Design the white thigh cover for the left leg of a standing robot; 40 a year. The leg doesn't bend. Inside it is a 40 mm square post, and the cover slides down over it from the top.

Origin on the post's axis, x outward, y back, z from the floor. The post has a 2.7 mm hole in its rear face at z = 705, for a 3.5 mm tapping screw with a 6.6 mm head. Below, a round knee neck of 70 mm diameter ends at z = 652 and should be hidden. Above, the pelvis has its underside at z = 790, with a recess open to the outside from x = 23. The recess spans y −59 to 64 at z = 790 and narrows to y −35 to 43 at its top, z = 867.5, where its corners are rounded to 37.5 mm. A dark filler, 98 × 104 mm with its corners rounded to 36 mm, must stand inside the cover at z = 730 and reach the pelvis. Guests may push with 100 N.

The cover has to look like a limb but hang on a square post, so I print shell and mount as one piece in PA12, then fill and paint it. The skin is 3 mm thick and tapers upward from 132 × 149 mm at the hem.

A square collar, 40.6 mm inside, slides on the post with 0.3 mm a side. It runs from z = 680 to 730. Ribs 3 mm thick tie it to the skin on all four sides, and their tops carry the filler; a 100 N push on one rib of 3 × 50 mm is 0.7 MPa. One screw at z = 705 goes in through a well from behind, where guests don't see it.

The hem starts at z = 624, 28 mm below the neck's end, and arches up 8 mm in the middle of each side. On the inner side the top stops at z = 772, below the pelvis. On the outer side a rounded lobe rises to 866 into the recess, with 1.5 mm all round.

The part in FreeCAD (millimetres):

```python
"""Left thigh."""

import FreeCAD as App
import Part
from FreeCAD import Vector
import math

X = Vector(1, 0, 0)
Y = Vector(0, 1, 0)


def pm(size, middle=0):
    return middle - size, middle + size


WALL = 3  # of every shell
THIGH = [(624, -66, 66, -77, 72, 3.5), (804, -52, 63, -57, 62, 3), (872, -47, 62, -52, 58, 3)]
THIGH_TOP = [(-90, 772), (8, 772, 50), (44, 816), (44, 900), (-90, 900)]  # front view
THIGH_LOBE = [(-64, 770), (-34, 866, 36), (42, 866, 36), (68, 770)]  # side view
THIGH_ARCH, THIGH_ARCH_R = 8, 200
COLLAR, COLLAR_FIT = 47, 40.6
COLLAR_Z = dict(thigh=(680, 730))
POST_SCREWS = dict(thigh=705)


def section(z, x0, x1, y0, y1, n):
    """A closed outline at height z. n says how full it is: 2 is an ellipse, 6 nearly square."""
    x, y, fine = (x0 + x1) / 2, (y0 + y1) / 2, []
    for k in range(721):
        s, c = math.sin(k * math.pi / 360), math.cos(k * math.pi / 360)
        r = (abs(s) ** n + abs(c) ** n) ** (-1 / n)
        fine.append((x - (x1 - x) * r * s, y + (y1 - y) * r * c))
    run = [0]
    for a, b in zip(fine, fine[1:]):
        run.append(run[-1] + math.dist(a, b))
    points, i = [], 0
    for k in range(28):
        s = run[-1] * k / 28
        while run[i + 1] <= s:
            i += 1
        t = (s - run[i]) / (run[i + 1] - run[i])
        points.append(Vector(*(a + (b - a) * t for a, b in zip(fine[i], fine[i + 1])), z))
    curve = Part.BSplineCurve()
    curve.interpolate(Points=points, PeriodicFlag=True, Parameters=[float(k) for k in range(29)])
    return Part.Wire([curve.toShape()])


def even(rows):
    """Rows at even steps, on smooth curves that follow the given ones."""
    steps = [math.hypot(b[0] - a[0], max(abs(v - u) for u, v in zip(a[1:5], b[1:5]))) for a, b in zip(rows, rows[1:])]
    rates = [[(v - u) / h for u, v in zip(a, b)] for a, b, h in zip(rows, rows[1:], steps)]
    slopes = [rates[0], *([2 * p * q / (p + q) if p * q > 0 else 0 for p, q in zip(a, b)] for a, b in zip(rates, rates[1:])), rates[-1]]
    out, count = [], min(4 * len(rows) - 5, 22)
    for i in range(count):
        s, k = i * sum(steps) / (count - 1), 0
        while k < len(steps) - 1 and s > steps[k]:
            s, k = s - steps[k], k + 1
        t, h = s / steps[k], steps[k]
        out.append([(1 + 2 * t) * (1 - t) ** 2 * a + t * (1 - t) ** 2 * h * p + t * t * (3 - 2 * t) * b + t * t * (t - 1) * h * q
                    for a, b, p, q in zip(rows[k], rows[k + 1], slopes[k], slopes[k + 1])])
    return [out[0], *([(a + 2 * b + c) / 4 for a, b, c in zip(*three)] for three in zip(out, out[1:], out[2:])), out[-1]]


def sculpt(rows, wall=0):
    """A smooth solid through rows (z, x0, x1, y0, y1, n).
    With wall: the room inside, which runs past the open ends."""
    near = [(rows[max(k - 1, 0)], rows[min(k + 1, len(rows) - 1)]) for k in range(len(rows))]
    rows = [[r[0], *(r[i] + wall * math.hypot(1, (b[i] - a[i]) / (b[0] - a[0])) * (1 if i % 2 else -1) for i in range(1, 5)), r[5]]
            for r, (a, b) in zip(rows, near)]
    if wall:
        rows[0][0] -= 1
        rows[-1][0] += 1
    return Part.makeLoft([section(*r) for r in even(rows)], True, False, False, 8)


def across(points, x0, x1):
    """A prism along x over a side view (y, z); a third number rounds that corner."""
    face = polygon(points)
    face.Placement = App.Placement(Vector(x0, 0, 0), App.Rotation(Vector(1, 1, 1), 120))
    return face.extrude(Vector(x1 - x0, 0, 0))


def through(points, y0, y1):
    """A prism along y over a front view (x, z)."""
    face = polygon(points)
    face.Placement = App.Placement(Vector(0, y0, 0), App.Rotation(X, 90))
    return face.extrude(Vector(0, y1 - y0, 0))


def polygon(points):
    """A face with corners (u, v) or (u, v, radius)."""
    edges, ends = [], []
    for before, corner, after in zip(points[-1:] + points[:-1], points, points[1:] + points[:1]):
        p = Vector(*corner[:2])
        if len(corner) == 2:
            ends.append((p, None, p))
            continue
        a, b = (Vector(*before[:2]) - p).normalize(), (Vector(*after[:2]) - p).normalize()
        half = a.getAngle(b) / 2
        reach = corner[2] / math.tan(half)
        middle = p + (a + b).normalize() * (corner[2] * (1 / math.sin(half) - 1))
        ends.append((p + a * reach, middle, p + b * reach))
    for a, b in zip(ends, ends[1:] + ends[:1]):
        if a[1] is not None:
            edges.append(Part.Arc(*a).toShape())
        edges.append(Part.LineSegment(a[2], b[0]).toShape())
    return Part.Face(Part.Wire(edges))


def slab(xs, ys, zs):
    return Part.makeBox(xs[1] - xs[0], ys[1] - ys[0], zs[1] - zs[0], Vector(xs[0], ys[0], zs[0]))


def rod(point, way, d, length):
    return Part.makeCylinder(d / 2, length, Vector(*point), way)


def square(size, z):
    h = size / 2
    return Part.makePolygon([Vector(-h, -h, z), Vector(h, -h, z), Vector(h, h, z), Vector(-h, h, z), Vector(-h, -h, z)])


def collar(body, low, high, screw_z, within):
    """A square collar round the post, ribs out to the shell, and a well for its screw from behind."""
    block = slab(pm(COLLAR / 2), pm(COLLAR / 2), (low, high))
    ribs = [s.common(within) for s in (slab(pm(120), pm(1.5), (low, high)), slab(pm(1.5), pm(140), (low, high)))]
    # the seam of the boss runs inside the rib
    boss = rod((0, 0, screw_z), Y, 13, 140).rotated(Vector(0, 0, screw_z), Y, 90).common(within)
    body = body.fuse([block, *ribs, boss]).removeSplitter()
    body = body.cut(slab(pm(COLLAR_FIT / 2), pm(COLLAR_FIT / 2), (low - 5, high + 5)))
    body = body.cut(Part.makeLoft([square(COLLAR_FIT + 2, low), square(COLLAR_FIT, low + 1)], True, True))
    body = body.cut(rod((0, 0, screw_z), Y, 3.8, 140))
    return body.cut(rod((0, COLLAR / 2, screw_z), Y, 8, 140))


def make_left_thigh():
    hem = THIGH[0][0] + THIGH_ARCH - THIGH_ARCH_R
    thigh = sculpt(THIGH).cut(sculpt(THIGH, WALL))
    thigh = thigh.cut(through(THIGH_TOP, -100, 100))
    thigh = thigh.cut(slab((0, 100), pm(100), (780, 900)).cut(across(THIGH_LOBE, -1, 101)))
    thigh = thigh.cut(rod((0, -100, hem), Y, 2 * THIGH_ARCH_R, 200))
    thigh = thigh.cut(rod((100, 0, hem), -X, 2 * THIGH_ARCH_R, 200))
    thigh = collar(thigh, *COLLAR_Z["thigh"], POST_SCREWS["thigh"], sculpt(THIGH, WALL / 2))
    return thigh.removeSplitter()


result = make_left_thigh()
Part.show(result)
```
